The frame of an air-driven gripper for hot castings. Datum: centre of the cylinder's face, z along the rod, y rearward; mm.

- Cylinder: 98 square, four M10 on a 77 square; its 82 centring ring stands 3.3 proud.
- Crosshead: 20 thick about y = 0, 64 wide, rising to z = 83. The 25 rod lowers its tapered foot to z = 10; it is then 33 wide there and 42 wide at z = 20. Two guides in dovetails: 26 wide at y = ±11, 15° flanks, backs at ±24, tops at z = 72.
- Fingers: 20 pins at x = ±62.5, z = 91.5. Cheeks at y = −51 to −32 and −10 to 10; the rear one reaches 69 below the pin. Its 14 link pin enters from behind at z = 34.5.
- Bridge in the top: 65 wide, two M8 at x = ±21.5, z = 91.5.
- Side covers: four M5 each. Lead clips: M5 at x = ±56, y = 36.
- Robot arm at y = 49: four M10 on a 40 square about z = 55; two 8 dowels at x = 0, z = 35 and 75.
- Pin loads, in or out: 6.2 kN at y = −41, 8.9 kN at y = −1.
- Below 3 kg; 150 a year.

The mass limit points to aluminium. About 0.8 dm³ of 6061-T6 weighs 2.2 kg; the same shape in steel would weigh 6.4 kg. Nearly every face locates a neighbour, so at 150 a year I mill it from a block and anodise it.

Two 20 mm walls stand on a 20 mm flange with a 22 mm slot between them. The slot gives the crosshead and the fingers' rear cheeks 1 mm a side. The front wall fits between each finger's cheeks and takes most of the pin load: 13.7 kN over 20 × 20 mm is 34 MPa. The rear wall steadies the pin in a 14 mm deep seat, with a smaller hole behind it for grease and for driving the pin out.

Both pivots are bored in line before the slot parts the walls. The rear pad is 65 mm wide, like the bridge's seat, which leaves the pins' rear ends free. Threaded holes behind the tails let their pins in and are then plugged.

The part in CadQuery (millimetres):

```python
"""Housing."""

from math import cos, radians, sin, tan
import cadquery as cq


def cosd(angle):
    return cos(radians(angle))


def sind(angle):
    return sin(radians(angle))


def tand(angle):
    return tan(radians(angle))


EDGE = 1
LEAD_IN = 0.5
M5 = 5
M6 = 6
M8 = 8
M10 = 10
M8_CLEAR = 9
M5_TAPPED = 12
BOLT_SQUARE = 77
GROOVE_X = 24
CAP_D = 82
HOUSING_H, FLANGE_T, FLANGE_DEPTH, FLANGE_W = 109, 20, 98, 157
SIDE_SLOPE, HEEL_H, HEEL_SLOPE, HEEL_R = 6, 13, 65, 20
WALL, SLOT, LEDGE_R, PAD_W = 20, 22, 5, 65
PIVOT_X, PIVOT_H, PIVOT_D = 62.5, 91.5, 20
TIE_X, TIE_SEAT_D = 21.5, 15
TIE_SEAT = 9
TIE_TAPPED = 21
SHOULDER_R, CORNER_R, REAR_BLEND = 20, 6.5, 2
WINDOW_L, RECESS_H = 50, 3.5
PIVOT_SEAT, KNOCK_OUT_D = 14, 16  # in the rear wall
ACCESS_THREAD = 16  # M16 x 1.5: its 14.4 core passes the 14 link pin, a coarse M16's 13.8 would not
ACCESS_L = 12
ACCESS_SEAT_D, ACCESS_SHORT = 22, 0.2  # each plug is sunk until it all but reaches the slot, and shuts its pin in
ADAPTER_H, ADAPTER_SQUARE, ADAPTER_TAPPED, DOWEL_D, DOWEL_DEPTH = 55, 40, 18, 8, 12  # four M10 and two ISO 2338 dowels of the robot's arm
WALL_Y = SLOT / 2 + WALL
FLANGE_Y = FLANGE_DEPTH / 2
ACCESS_SEAT = WALL - ACCESS_L - ACCESS_SHORT
GUIDE_W, GUIDE_BACK, GUIDE_SLOPE, GUIDE_R, GUIDE_TOP = 26, 24, 15, 8.5, 72
BRIDGE_PLATE = 8
COVER_L = 58
COVER_SCREW_IN = 7
COVER_SCREW_Y = 24
COVER_TAPPED = 10
TAIL = 57
LOCK_Y = 19
P_CLIP_X = 56
P_CLIP_REACH = 12


def side_x(height):
    """The housing's sloping side."""
    return FLANGE_W / 2 + (height - FLANGE_T) * tand(SIDE_SLOPE)


def both_sides(half):
    return half + [(-u, *rest) for u, *rest in half[::-1]]


def dovetail(start, fit):
    """The rear guide's section from y = start to its back, made smaller by fit."""
    flank = lambda y: GUIDE_W / 2 + (y - SLOT / 2) * tand(GUIDE_SLOPE) - fit / cosd(GUIDE_SLOPE)
    return both_sides([(flank(start), start), (flank(GUIDE_BACK - fit), GUIDE_BACK - fit, GUIDE_R - fit)])


HOUSING_OUTLINE = both_sides([(side_x(HEEL_H) - HEEL_H / tand(HEEL_SLOPE), 0, HEEL_R), (side_x(HEEL_H), HEEL_H), (side_x(HOUSING_H), HOUSING_H, SHOULDER_R)])
GUIDE_SEATS = [(way * x, way * y, *rest) for way in (1, -1) for x, y, *rest in dovetail(SLOT / 2, 0)]
COVER_HOLES = [(y, along) for y in (-COVER_SCREW_Y, COVER_SCREW_Y) for along in (COVER_SCREW_IN, COVER_L - COVER_SCREW_IN)]
CYLINDER_BOLTS = [(i * BOLT_SQUARE / 2, j * BOLT_SQUARE / 2) for i, j in ((-1, -1), (1, -1), (1, 1), (-1, 1))]
ADAPTER_HOLES = [(i * ADAPTER_SQUARE / 2, ADAPTER_H + j * ADAPTER_SQUARE / 2) for i, j in ((-1, -1), (1, -1), (1, 1), (-1, 1))]
ADAPTER_DOWELS = [(0, ADAPTER_H + j * ADAPTER_SQUARE / 2) for j in (-1, 1)]
ACCESS_HOLES = [(x, PIVOT_H - TAIL) for x in (-PIVOT_X, PIVOT_X)]
LOCK_HOLES = [(x, LOCK_Y) for x in (-PIVOT_X, PIVOT_X)]
P_CLIP_HOLES = [(x, GROOVE_X + P_CLIP_REACH) for x in (-P_CLIP_X, P_CLIP_X)]
PIVOT_HOLES = [(x, PIVOT_H) for x in (-PIVOT_X, PIVOT_X)]
TIE_HOLES = [(x, PIVOT_H) for x in (-TIE_X, TIE_X)]
FAR = 200


def profile(corners):
    """A sketch through corners, rounded where they have a radius."""
    points = [corner[:2] for corner in corners]
    sketch = cq.Sketch().polygon(points + points[:1])
    for u, v, radius in (corner for corner in corners if len(corner) == 3):
        sketch = sketch.reset().vertices(cq.selectors.NearestToPointSelector((u, v, 0))).fillet(radius)
    return sketch.reset()


def front(y):
    """The plane of x and z at y, facing the front."""
    return cq.Workplane("XZ", origin=(0, y, 0))


def back(y):
    """The plane of x and z at y, facing the rear."""
    return cq.Workplane(cq.Plane((0, y, 0), (-1, 0, 0), (0, 1, 0)))


def side_plane(hand):
    """The housing's right (1) or left (-1) side, from the cover's lower edge: v runs up the slope."""
    return cq.Workplane(cq.Plane((hand * side_x(HEEL_H), 0, HEEL_H), (0, hand, 0), (hand * cosd(SIDE_SLOPE), 0, -sind(SIDE_SLOPE))))


def lengthwise(corners):
    """A section of y and z, run along x past both sides."""
    return cq.Workplane("YZ", origin=(-FAR, 0, 0)).placeSketch(profile(corners)).extrude(2 * FAR)


def bored(d, depth, lead_in=LEAD_IN):
    """The room of a flat-bottomed bore with its lead-in, from z = 0 downward."""
    return (
        cq.Workplane("XZ")
        .polyline([(0, 0), (0, -depth), (d / 2, -depth), (d / 2, -lead_in), (d / 2 + lead_in, 0)])
        .close()
        .revolve(360, (0, 0, 0), (0, 1, 0))
    )


housing = front(FLANGE_Y).placeSketch(profile(HOUSING_OUTLINE)).extrude(FLANGE_DEPTH)
# the ledge in front of the wall
housing = housing.cut(lengthwise([(-FAR, FLANGE_T), (-WALL_Y, FLANGE_T, LEDGE_R), (-WALL_Y, FAR), (-FAR, FAR)]))
housing = housing.faces("<Y").edges().chamfer(EDGE)

# the rear ledge, on each side of the adapter's pad
step = (
    front(WALL_Y)
    .placeSketch(profile([(PAD_W / 2, FLANGE_T, CORNER_R), (FAR, FLANGE_T), (FAR, FAR), (PAD_W / 2, FAR)]))
    .extrude(-FAR)
    .faces("<Y")
    .edges()
    .fillet(REAR_BLEND)
)
housing = housing.cut(step).cut(step.mirror("YZ"))

# the slot, with lead-ins for the linkage and the fingers' forks
mouth = both_sides([(SLOT / 2, FLANGE_T), (SLOT / 2, HOUSING_H - LEAD_IN), (SLOT / 2 + 2 * LEAD_IN, HOUSING_H + LEAD_IN)])
housing = housing.cut(lengthwise(mouth))
housing = housing.cut(lengthwise([(-WALL_Y - EDGE, HOUSING_H - 2 * EDGE), (-WALL_Y + 2 * EDGE, HOUSING_H + EDGE), (-WALL_Y - EDGE, HOUSING_H + EDGE)]))

# the bridge's seat
housing = housing.cut(
    cq.Workplane("XY", origin=(0, 0, HOUSING_H - BRIDGE_PLATE)).box(PAD_W, FAR, BRIDGE_PLATE, centered=(True, False, False))
)

# the way of the crosshead, the seats of its guides, and that of the centring ring
housing = housing.cut(cq.Workplane("XY").rect(WINDOW_L, SLOT).extrude(FLANGE_T).edges("|Z").fillet(CORNER_R))
housing = housing.cut(cq.Workplane("XY").placeSketch(profile(GUIDE_SEATS)).extrude(GUIDE_TOP))
housing = housing.cut(bored(CAP_D, RECESS_H).rotate((0, 0, 0), (1, 0, 0), 180))
housing = housing.cut(cq.Workplane("XY").pushPoints(CYLINDER_BOLTS).circle(M10 / 2).extrude(FLANGE_T + CORNER_R))
housing = housing.cut(cq.Workplane("XY").pushPoints(P_CLIP_HOLES).circle(M5 / 2).extrude(M5_TAPPED))

# the pivots, through the front wall and into the rear one, and their set screws
pivot = bored(PIVOT_D, WALL + SLOT + PIVOT_SEAT).val()
housing = housing.cut(front(-WALL_Y).pushPoints(PIVOT_HOLES).eachpoint(lambda loc: pivot.moved(loc), True))
housing = housing.copyWorkplane(front(-WALL_Y)).pushPoints(PIVOT_HOLES).hole(KNOCK_OUT_D)
housing = (
    housing.copyWorkplane(cq.Workplane("XY", origin=(0, 0, HOUSING_H)))
    .pushPoints(LOCK_HOLES)
    .hole(M6, HOUSING_H - PIVOT_H)
)

# the screws that tie both walls to the bridge
housing = housing.copyWorkplane(front(-WALL_Y)).pushPoints(TIE_HOLES).cboreHole(M8_CLEAR, TIE_SEAT_D, TIE_SEAT, WALL + 1)
housing = housing.copyWorkplane(front(-WALL_Y)).pushPoints(TIE_HOLES).hole(M8, WALL + SLOT + TIE_TAPPED)

# the ways in for the tails' pins, with their plugs' seats; the adapter's holes
housing = housing.copyWorkplane(back(WALL_Y)).pushPoints(ACCESS_HOLES).cboreHole(ACCESS_THREAD, ACCESS_SEAT_D, ACCESS_SEAT, WALL)
housing = housing.copyWorkplane(back(FLANGE_Y)).pushPoints(ADAPTER_HOLES).hole(M10, ADAPTER_TAPPED)
dowel = bored(DOWEL_D, DOWEL_DEPTH).val()
housing = housing.cut(back(FLANGE_Y).pushPoints(ADAPTER_DOWELS).eachpoint(lambda loc: dowel.moved(loc), True))

for hand in (-1, 1):
    housing = housing.copyWorkplane(side_plane(hand)).pushPoints(COVER_HOLES).hole(M5, COVER_TAPPED)

result = housing
```
